A 10 mm toothed belt has to stay on its motor pulley, since the pulley at its other end is plain. This part is the side wall, one at each end of the pulley. The pulley measures 37.4 mm over its teeth and 34.9 mm at the bottom of its grooves, and has an aluminium seat of 33 mm diameter, 0.8 mm long, at each end. The back of the belt runs at 39.8 mm diameter, with 0.5 mm of play on each side. The belt only leans lightly on the wall, at up to 6,100 rpm in dry air. With two such pulleys in each arm, 6,000 are needed a year.

The sideways load is light, so a flat ring of 0.8 mm sheet is enough. It is laser cut from 5052-H32, which needs no tool.

The 33 mm bore fits the seat and lies 0.9 mm below the bottom of the grooves, so the ring backs onto solid metal all round and closes the ends of the grooves. The outside is 42 mm, which stands 1.1 mm above the back of the belt: a belt that wanders meets a wall over its full thickness. The ring is as thick as the seat is long, so it ends flush with the pulley's face. There the edge of the seat is rolled over it, and no screws are needed. Both sides are alike, so it cannot go on the wrong way round.

The part in CadQuery (millimetres):

```python
"""Pulley flange 40."""

import math
import cadquery as cq

BELT_PITCH = 3
CORD_LINE = 0.38
MODULE = BELT_PITCH / math.pi
FLANGE_THICK, FLANGE_RISE, FLANGE_SEAT = 0.8, 2.2, 2


def tip_radius(teeth):
    return round(teeth * MODULE / 2 - CORD_LINE, 2)


def seat_radius(teeth):
    return math.floor(2 * (tip_radius(teeth) - FLANGE_SEAT)) / 2


def flange_sizes(teeth):
    return 2 * seat_radius(teeth), round(2 * (tip_radius(teeth) + FLANGE_RISE))


teeth = 40

bore, outside = flange_sizes(teeth)
result = cq.Workplane("XY").circle(outside / 2).circle(bore / 2).extrude(FLANGE_THICK)
```
